Fingers open and pull an optical module by this piece, which joins the two ends of its wire handle.

Datum: the axis of the handle's top bar, closed.
- The 0.8 mm wire comes in from both sides. Its last 1.2 mm on each side turns 40 degrees rearward, and the centres of the two ends are 0.8 mm apart.
- The handle's legs stand 13.1 mm apart.
- The module's nose lies 0.89 mm below the axis; nothing may stand more than 1.0 mm above it.
- A fixed round bump, 0.7 mm in radius and 0.9 mm wide, has its centre 1.0 mm forward and 0.89 mm below. As the handle swings, the axis passes that centre at 1.03 mm. The grip must click past it and keep the handle shut.
- Pull: 12.5 N. Case temperature 0 to 70 °C.
- Yearly need: 200,000.

The grip has to give way at the bump and spring back, so it is an elastomer: TPU of 90 Shore A, moulded straight over the wire. The hooked ends lock it against the pull without glue.

It is 8.0 mm long, 2.4 mm deep and 1.6 mm thick, which leaves 0.4 mm of plastic over and under the wire. The front edge is a half round of 0.8 mm about the bar's axis. Passing the bump, 0.8 + 0.7 - 1.03 = 0.47 mm must yield. The wire turns rearward before the middle, so the bump meets plain plastic there. Closed, the grip still presses on the bump by about 0.16 mm and doesn't rattle.

The body reaches 1.6 mm behind the axis, so that the hooks' ends stay covered by about 0.5 mm. The end faces have 0.15 mm rounded edges for the fingers.

The part in CadQuery (millimetres):

```python
"""Grip. About the bail's top bar, whose two hooked ends it joins."""

from math import cos, radians, sin, tan
import cadquery as cq

WIRE, BEND_R, LEG_X = 0.8, 0.9, 6.55
WIRE_GAP, HOOK_L, HOOK = 0.8, 1.2, 40  # the wire's ends are hooked into the grip
GRIP_L, GRIP_W, GRIP_T = 8.0, 2.4, 1.6


def make_wire_end():
    """One hooked end of the wire, with the top bar along the x axis."""
    dx, dy = cos(radians(HOOK)), sin(radians(HOOK))
    start = (WIRE_GAP / 2, -HOOK_L * dy)
    corner = WIRE_GAP / 2 + HOOK_L * dx
    setback = BEND_R * tan(radians(HOOK / 2))
    path = (
        cq.Workplane("XY")
        .moveTo(*start)
        .lineTo(corner - setback * dx, -setback * dy)
        .tangentArcPoint((corner + setback, 0), relative=False)
        .lineTo(LEG_X, 0)
    )
    section = cq.Plane(origin=(*start, 0), xDir=(0, 0, 1), normal=(dx, dy, 0))
    return cq.Workplane(section).circle(WIRE / 2).sweep(path)


wire = make_wire_end()
grip = (
    cq.Workplane("YZ")
    .workplane(offset=-GRIP_L / 2)
    .center((GRIP_T - GRIP_W) / 2, 0)
    .slot2D(GRIP_W, GRIP_T)
    .extrude(GRIP_L)
    .faces("|X")
    .edges()
    .fillet(0.15)
    .cut(wire)
    .cut(wire.mirror("YZ"))
)

result = grip
```
